Design the cross beam that holds one mount of a rotor ring at each of its ends. One lies at the front of the vehicle's frame and one at the rear, so we need two.

Measure from the beam's middle, at its underside. It lies across two aluminium rails, each 20 mm wide, centred 190 mm to either side, and is welded to them. At 344.5 mm to either side a turned cup stands upright in it: 24.9 mm in diameter and 60 mm tall, with a 30 mm flange above that. The cup's foot is welded in.

At full thrust each ring pulls its cup up with 620 N and bends it outboard-up with 140 N m. The front beam also takes two stays under it, 55 mm either side of the middle, pushing with 550 N each on landing. Metal beside a weld keeps 110 MPa of yield.

The bending is upright, so I want a deep closed section: 30 × 60 × 1.5 mm rectangular tube in 6061-T6, standing on edge. Its 60 mm height matches the cup, whose flange then rests on top.

At the rail's outer face, 144.5 mm from the cup, the moment is 140 + 0.62 × 144.5 = 230 N m. The section modulus is 4,110 mm³, so the stress is 56 MPa.

A 25 mm hole goes through top and bottom for each cup. It leaves little more than the two side walls, about 1,970 mm³. If the whole 140 N m crosses there, the stress is 71 MPa, still under the 110 MPa beside a weld.

The tube is sawn square at 728 mm, which leaves 7 mm beyond each hole. The ends stay open, so it needs no weld vent. Both beams are the same, as the stays need no feature of their own.

CAD program (CadQuery, mm):

```python
"""End beam. It lies along x; the origin is in its middle at mid-height, 30 mm above its underside."""

import math
import cadquery as cq

ROTOR_X = 1040
SIDES = (1, -1)  # left, right
HOOP_R = 745
MOUNT_TURN, MOUNT_SPREAD = 79, 32  # three mounts a ring: the middle one's turn from the vehicle's length, and the step between them, in degrees
BOX = (30, 50, 2)
SLEEVE_HOLE = 25
BEAM_H = 60
MOUNT_X = ROTOR_X + HOOP_R * math.cos(math.radians(90 + MOUNT_TURN + MOUNT_SPREAD))
BEAM_END = 20

width, height, thick = BOX[0], BEAM_H, 1.5
half = round(MOUNT_X) + BEAM_END

result = (
    cq.Workplane("XY")
    .box(2 * half, width, height)
    .cut(cq.Workplane("XY").box(2 * (half + width), width - 2 * thick, height - 2 * thick))
    .faces(">Z")
    .workplane(origin=(0, 0, 0))
    .pushPoints([(side * MOUNT_X, 0) for side in SIDES])
    .hole(SLEEVE_HOLE)
)
```
